Please design the rotating carrier between a heavy vehicle's wheel and its two axle bearings.

Datum is the inner face of the wheel's disc; measure back toward the vehicle. The wheel has a 296 mm bore behind the disc and eight screw holes for M16 on a 264 mm circle. The screws reach 25 mm past the datum. They also clamp a drive flange, whose 229.8 mm spigot reaches 8 mm past it. The taper bearings' outer rings are 230 mm across; the bearings lie at 10 to 48 and 70 to 108 mm and must be held apart. A shaft seal, 280 mm outside and 15 mm wide, lies at 115 to 130 mm and runs on a fixed 250 mm ring. A fixed steel face stands at 139 mm.

The wheel carries up to 65 kN and is driven with 1,600 N m. Wet, salty deck, about 16 rpm. Forty a year.

Wheel and bearings leave a ring 33 mm thick, stiff enough in S355, so it is turned from hollow bar.

The outside is 295.9 mm and 134 mm long. It supports the wheel over its depth and stays 5 mm clear of the fixed face. Both bearing seats are bored to 229.92 mm, a press fit of 0.08. Between them a land of 216 mm bore, 22 mm wide, holds the outer rings apart and takes their thrust.

At the back the bore opens to 280 mm for the seal, with a shoulder to press it against. A 256 mm recess behind that clears the fixed 250 mm ring.

Eight M16 threads, 30 mm deep, take the screws' 25 mm. They lie midway in the wall, with 8 to 9 mm of steel on either side. Torque asks only 1,600 / 0.132 / 8 = 1.5 kN a screw, which the clamped faces carry by friction.

The part in OpenSCAD (millimetres):

```openscad
// Hub. The brief's datum, the disc's inner face, lies at z = 234; z points away from the vehicle.

$fn = 96;

WHEEL_W = 200;
TRACK = 400;
WHEEL_IN = (TRACK - WHEEL_W) / 2;
BEARING_D = 230;
BEARING_W = 38;
BEARING_AT = [126, 224];
HUB_D = 296;
HUB_END = 234;
SEAL_LAND = 250;
SEAL_D = 280;
SEAL_SEAT = 119;
WHEEL_PCD = 264;
PITCH = [[3, 0.5], [4, 0.7], [5, 0.8], [6, 1], [8, 1.25], [10, 1.5], [12, 1.75], [16, 2], [20, 2.5]];
eps = 0.01;

module circle_of(pcd, count, start = 0) {
    for (k = [0 : count - 1])
        rotate([0, 0, start + 360 * k / count])
            translate([pcd / 2, 0, 0])
                children();
}

// Half the section of a round piece, from its [diameter, z] corners.
module half_section(corners) {
    polygon([for (c = corners) [c[0] / 2, c[1]]]);
}

module turned(corners) {
    rotate_extrude()
        half_section(corners);
}

// Tapped or reamed to depth, in a drilled hole that runs on to its point.
module blind_hole(d, depth, core, drilled) {
    turned([
        [0, eps], [d, eps], [d, -depth], [core, -depth], [core, -drilled],
        [0, -drilled - core / 2 * tan(20)]
    ]);
}

module tapped_hole(d, depth) {
    pitch = lookup(d, PITCH);
    blind_hole(d, depth, d - pitch, depth + 3 * pitch);
}

HUB_FIT = HUB_D - 0.1;
HUB_SEAT = BEARING_D - 0.08;
HUB_LAND = 216;
HUB_ROOM = SEAL_LAND + 6;
HUB_TAP = 30;
HUB_OUTSIDE = [
    [HUB_FIT - 2, WHEEL_IN],
    [HUB_FIT, WHEEL_IN + 1],
    [HUB_FIT, HUB_END - 1.5],
    [HUB_FIT - 3, HUB_END]
];
HUB_FRONT = [
    [HUB_SEAT + 1.5, HUB_END],
    [HUB_SEAT, HUB_END - 1.5],
    [HUB_SEAT, BEARING_AT[1] - BEARING_W],
    [HUB_LAND, BEARING_AT[1] - BEARING_W]
];
HUB_REAR = [
    [SEAL_D + 2, WHEEL_IN],
    [SEAL_D, WHEEL_IN + 2],
    [SEAL_D, SEAL_SEAT],
    [HUB_ROOM, SEAL_SEAT],
    [HUB_ROOM, BEARING_AT[0]],
    [HUB_SEAT + 2, BEARING_AT[0]],
    [HUB_SEAT, BEARING_AT[0] + 1],
    [HUB_SEAT, BEARING_AT[0] + BEARING_W],
    [HUB_LAND, BEARING_AT[0] + BEARING_W]
];

difference() {
    turned(concat(
        HUB_OUTSIDE,
        HUB_FRONT,
        [for (i = [len(HUB_REAR) - 1 : -1 : 0]) HUB_REAR[i]]
    ), $fn = 360);

    translate([0, 0, HUB_END])
        circle_of(WHEEL_PCD, 8, 22.5)
            tapped_hole(16, HUB_TAP);
}
```
